A display is read through a glass pane behind an opening in a metal housing. This part holds the pane in place and seals it.

Requirements, in mm from the window's centre:
- Window: 45 x 27, corner radius 2, with a metal lip 1 thick round it.
- Pane: 59 x 41 x 2, corner radius 11.5, lying inside the lip.
- Recess round the pane: 61 x 43, corner radius 12.5.
- Lip underside to the pane's lowest permitted face: 2.5.
- A thumb may push the pane inward with 50 N, which pulls it away from the lip.
- Dust and splashing water outside; nothing may show in the window.
- No screws or clamps can reach the pane.
- 400 are needed a year.

The pane takes 2 mm of the 2.5 mm available, so the joint gets 0.5 mm. Closed-cell acrylic foam tape, sticky on both sides, bonds and seals in that thickness and takes up small unevenness between glass and metal.

The outline follows the pane. The opening is 46 x 28 mm, 0.5 mm back from the window's edge all round, so the tape stays out of sight as long as the pane is centred. That leaves a band 6.5 mm wide along the sides and about 5.5 mm at the corners.

The recess gives the pane 1 mm of play all round. Stuck down against one side, it would bring the tape 0.5 mm into the window, so a jig must centre the pane before the tape touches the lip. The pane's error in the recess and the tape's on the pane may together come to 0.5 mm at most.

Its area is about 1,020 mm², so 50 N pulls on it with 50/1,020 = 0.05 MPa on average. The inner edge carries several times that as the glass bends, and needs a push test.

The ring is laser cut in one piece with its liners on. Four strips would leave joints for water.

The model, in build123d:

```python
"""Pane tape."""

from build123d import *

WINDOW_W = 45
WINDOW_L = 27
WINDOW_R = 2
REBATE = 8
REBATE_R = 12.5
PANE_PLAY = 1
TAPE_T, TAPE_BACK = 0.5, 0.5  # closed-cell acrylic tape bonds and seals the glass, and stays back from the window's edge


def oblong(width, length, radius=0, x=0, y=0):
    return [(x + i * width / 2, y + j * length / 2, radius) for i, j in ((1, -1), (1, 1), (-1, 1), (-1, -1))]


def sketch_of(corners, plane=Plane.XY):
    with BuildSketch(plane) as sketch:
        Polygon(*[c[:2] for c in corners], align=None)
        for radius in sorted({c[2] for c in corners if c[2]}):
            spots = [Vector(c[:2]) for c in corners if c[2] == radius]
            fillet([v for v in sketch.vertices() if any((Vector(v) - s).length < 1e-6 for s in spots)], radius)
    return sketch.sketch


PANE = oblong(WINDOW_W + 2 * (REBATE - PANE_PLAY), WINDOW_L + 2 * (REBATE - PANE_PLAY), REBATE_R - PANE_PLAY)
TAPE_OPENING = oblong(WINDOW_W + 2 * TAPE_BACK, WINDOW_L + 2 * TAPE_BACK, WINDOW_R + TAPE_BACK)

with BuildPart() as tape:
    extrude(sketch_of(PANE), TAPE_T)
    extrude(sketch_of(TAPE_OPENING), TAPE_T, mode=Mode.SUBTRACT)

result = tape.part
```
